Once an etcher stands in its bay, four anchors keep it from shifting or tipping. Please design the lug for one anchor.

It is fixed to the outer face of the frame's lower side rail, a square tube 28.6 mm high with 4 mm corners. That face and the rail's underside are the datum. An M8 anchor bolt passes vertically, 29 mm outside the face. A 3 mm plate closes the lug's outer end.

A side cover is pushed on over the lug. Its notch is 76.7 mm wide and ends 34.6 mm above the rail's underside. The bay leaves 125 mm beyond the rail.

Allow half of the machine's 190 kg, 930 N, up or down on a single bolt. Wash water with alkali may run over it. 12 machines a year need 48.

A short piece of rectangular tube does this with one saw cut at each end and one drilling. I take S235, 66.7 x 28.6 mm with a 3.2 mm wall, welded to the rail and powder coated with the frame. Its height is the rail's, so the weld has to fill the rail's rounded corners. In the cover's notch it has 5 mm free at each side and 6 mm above.

It is 58 mm long, which puts the bolt in the middle. The 9 mm hole goes through both walls.

At the weld, 930 N x 29 mm = 27 N m on about 5,000 mm³ gives 5 MPa. The wall under the bolt's head is weaker. As a strip built in at both sides it sees 930 x 60.3 / 8 = 7 N m on 84 mm³, or 84 MPa. That is safe, but yield would come at about 2,600 N. No spacer stands between the walls, so the bolt may only be tightened lightly.

CAD program (FreeCAD, mm):

```python
"""Anchor tab."""

import FreeCAD as App
import Part
from FreeCAD import Vector

CLEAR = {3: 3.4, 4: 4.5, 5: 5.5, 6: 6.6, 8: 9}  # clearance holes
TUBE, TUBE_WALL, TUBE_R = 28.575, 3.2, 4
TAB_L = 58
TAB_W = 66.675
TAB_HOLE = CLEAR[8]


def rounded_bar(length, w, h, r):
    """A bar along X with rounded long edges, centred on the origin."""
    bar = Part.makeBox(length, w, h, Vector(-length / 2, -w / 2, -h / 2))
    long_edges = [e for e in bar.Edges if e.BoundBox.XLength > length / 2]
    return bar.makeFillet(r, long_edges)


def box_tube(length, w=TUBE, h=TUBE):
    """A hollow section whose middle lies on the origin."""
    outer = rounded_bar(length, w, h, TUBE_R)
    inner = rounded_bar(length, w - 2 * TUBE_WALL, h - 2 * TUBE_WALL, TUBE_R - TUBE_WALL)
    return outer.cut(inner)


tube = box_tube(TAB_L, TAB_W)
hole = Part.makeCylinder(TAB_HOLE / 2, TUBE + 2, Vector(0, 0, -TUBE / 2 - 1))

result = tube.cut(hole)
Part.show(result)
```
